One such shaft drives each track of a 690 kg crawler, from the final gear to the track sprocket. It turns at up to 145 rpm, both ways.

Along the shaft, from the machine's middle plane:

| Neighbour | From - to, mm | Bore, mm |
|---|---|---|
| Final gear with hub | 20 - 90 | 35 |
| Ball bearing 6207 | 90 - 107 | 35 |
| Lip seal | 107 - 114 | 40 |
| Flange bearing's inner ring | 293.5 - 336.4 | 35 |
| Sprocket hub | 336.4 - 418 | 35 |

The flange bearing's centre is at 311 and the track pulls at 410. At slip the shaft carries 360 N m, with 5 kN across it from the track. Gear and sprocket must come off for service. The outer end runs in mud. Make it for 1,000 a year.

The sprocket hangs 99 mm outside its bearing, so bending governs: 5 kN × 0.099 m = 495 N m. At 35 mm diameter that is 118 MPa, and with the torque's 43 MPa of shear about 139 MPa combined.

At the step beside the flange bearing the bending is 108 MPa, and the notch, with a 0.8 mm radius in its corner, roughly doubles it at every turn. Mild steel would tire there. I take 42CrMo4, bought quenched and tempered, and turn it between centres, so no hardening follows to bend it. The 6207's seat and the seal's track are then plunge-ground, because the fine spiral that turning leaves would pump oil past the lip in one direction.

Both shoulders have this 0.8 mm radius in their corners. A sharp corner beside the flange bearing would make the notch factor about 2.5 and the stress 270 MPa, instead of 216. The radius clears the bearing rings, whose own corners are rounded by at least 1 mm.

The middle is 40 mm thick. It is the seal's running surface, and its two ends are the shoulders against which everything is clamped. Under the 6207 the shaft is 0.01 mm over size; the other 35 mm seats are 0.04 under, so the hubs slide off.

Each end has a keyway for a 10 × 8 × 50 key and an M10 thread. The shaft stops 1 mm inside each hub's face, so a screw and washer clamp the hub and not the shaft's end.

CAD program (CadQuery, mm):

```python
"""Half shaft."""

import cadquery as cq

PITCHES = {3: 0.5, 4: 0.7, 5: 0.8, 6: 1, 8: 1.25, 10: 1.5, 12: 1.75, 16: 2}  # metric coarse threads
SLIP = 0.04
TIGHT = 0.01
TRACK_X = 410
TRACK_SPROCKET_T = 20
CHEEK_X = 280
CHEEK_T = 12
CASE_IN = 90
BULL_X = 20


def tap(body, z, d, depth, way):
    """A blind tapped hole on the axis from height z, up (way 1) or down (way -1), with the pilot hole three pitches deeper."""
    end = cq.Workplane("XY", origin=(0, 0, z))
    thread = end.circle(d / 2).extrude(way * depth)
    pilot = end.circle(round(d - PITCHES[d] + 0.01, 1) / 2).extrude(way * (depth + 3 * PITCHES[d]))
    return body.cut(thread).cut(pilot)


def key_size(d):
    """Width, height and depth in the shaft of a DIN 6885 key."""
    return (8, 7, 4) if d <= 30 else (10, 8, 5) if d <= 38 else (14, 9, 5.5) if d <= 50 else (16, 10, 6)


def shaft_keyways(body, seats):
    """A round-ended keyway on the +x side for each (diameter, middle, length)."""
    for d, middle, length in seats:
        width, _, depth = key_size(d)
        keyway = cq.Workplane("YZ", origin=(d / 2 - depth, 0, middle)).slot2D(length, width, 90).extrude(10)
        body = body.cut(keyway)
    return body


BEARINGS = {6204: (20, 28.6, 47, 14), 6205: (25, 33.6, 52, 15), 6206: (30, 40.2, 62, 16), 6207: (35, 46.8, 72, 17),
            6305: (25, 36.6, 62, 17), 6306: (30, 44.6, 72, 19), 6209: (45, 57.6, 85, 19), 22209: (45, 54.4, 85, 23)}  # bore, inner ring, outside, width
HUB_TO = TRACK_X + TRACK_SPROCKET_T / 2 - 2
HALF_SHAFT_KEYS = [(35, 55, 50), (35, 378, 50)]
CORNER_R = 0.8  # in the corner at each shoulder, against fatigue; the bearing rings' own corners clear it

bearing = CHEEK_X + CHEEK_T + 1.5
edge = 0.5
start, end = BULL_X + 1, HUB_TO - 1
shoulder = CASE_IN + BEARINGS[6207][3]
slip_r, tight_r, collar_r = (35 - SLIP) / 2, (35 + TIGHT) / 2, 40 / 2

shaft = (
    cq.Workplane("XZ")
    .polyline([
        (0, start),
        (slip_r - edge, start),
        (slip_r, start + edge),
        (slip_r, CASE_IN),
        (tight_r, CASE_IN),
        (tight_r, shoulder),
        (collar_r - edge, shoulder),
        (collar_r, shoulder + edge),
        (collar_r, bearing - edge),
        (collar_r - edge, bearing),
        (slip_r, bearing),
        (slip_r, end - edge),
        (slip_r - edge, end),
        (0, end),
    ])
    .close()
    .revolve(360, (0, 0, 0), (0, 1, 0))
)
shaft = (
    shaft.edges("%CIRCLE")
    .filter(lambda e: e.radius() < 18 and min(abs(e.Center().z - z) for z in (shoulder, bearing)) < 0.01)
    .fillet(CORNER_R)
)
shaft = shaft_keyways(shaft, HALF_SHAFT_KEYS)
shaft = tap(shaft, start, 10, 24, 1)
shaft = tap(shaft, end, 10, 24, -1)

result = shaft
```
